A small gearmotor rolls the camera of a pipe crawler. Its pinion has 17 teeth of module 0.8 and a face of 6 mm, and lies 22 mm from the camera's shaft. We need the gear on that shaft.

It is pressed over a tolerance ring of 20 x 21 x 5 mm, which acts as the slip clutch and lets go at 1 N m. A shoulder on the shaft stops the gear 6 mm from the shaft's end. The chamber round it is 34 mm across. It turns at 8 rpm, in dry nitrogen, and may slip on its ring whenever someone forces the camera by hand. Sixty a year.

The centres give the tooth count: 2 × 22 / 0.8 − 17 = 38. Over the tips that is 32 mm, which leaves 1 mm all round in the chamber.

At the slip torque the teeth carry 1 N m / 15.2 mm = 66 N. With a 6 mm face, matching the pinion, the root sees about 66 / (6 × 0.8 × 0.39) = 35 MPa. Brass C360 takes that easily, cuts cleanly and can't rust, so no hardening or grinding is needed. The blank is turned and the teeth are hobbed.

The bore is a plain 21 mm for the tolerance ring. Under the tooth roots 3.7 mm of metal remains, so the ring's pressure doesn't fall on a thin rim. Both ends of the bore have a 0.3 mm chamfer, which leads the gear onto the ring.

CAD program (CadQuery, mm):

```python
"""Roll gear."""

import math
import cadquery as cq

SLIP_CLUTCH_GAP = 1
HEAD_M, ROLL_GEAR_Z, PINION_WIDTH = 0.8, 38, 6


def polar(r, degrees):
    return r * math.cos(math.radians(degrees)), r * math.sin(math.radians(degrees))


def flank(module, teeth, backlash):
    """Half the angle of a 20 degree involute tooth, by radius."""
    base, involute = module * teeth / 2 * math.cos(math.radians(20)), lambda a: math.tan(a) - a
    return base, lambda r: math.degrees((math.pi / 2 - backlash / module) / teeth + involute(math.radians(20)) - involute(math.acos(min(base / r, 1))))


def gear(module, teeth, backlash=0.08):
    """A spur gear's outline, with a tooth on +X."""
    base, half = flank(module, teeth, backlash)
    tip, root = module * (teeth / 2 + 1), module * (teeth / 2 - 1.25)
    radii = [max(base, root), (max(base, root) + tip) / 2, tip]
    sketch = cq.Workplane("XY").moveTo(*polar(root, -half(root)))
    for angle in (360 * k / teeth for k in range(teeth)):
        rise, fall = ([polar(r, angle + s * half(r)) for r in radii] for s in (-1, 1))
        feet = [polar(root, angle + a) for a in (half(root), 180 / teeth, 360 / teeth - half(root))]
        if base > root:
            sketch = sketch.lineTo(*rise[0])
        sketch = sketch.threePointArc(rise[1], rise[2]).lineTo(*fall[2]).threePointArc(fall[1], fall[0])
        if base > root:
            sketch = sketch.lineTo(*feet[0])
        sketch = sketch.threePointArc(feet[1], feet[2])
    return sketch.close()


teeth, bore, width = ROLL_GEAR_Z, 20 + SLIP_CLUTCH_GAP, PINION_WIDTH

result = (
    gear(HEAD_M, teeth)
    .extrude(width)
    .faces(">Z")
    .workplane(origin=(0, 0, 0))
    .hole(bore)
    # both rims of the bore are centred on the axis
    .edges(cq.selectors.BoxSelector((-1, -1, -1), (1, 1, width + 1)))
    .chamfer(0.3)
)
```
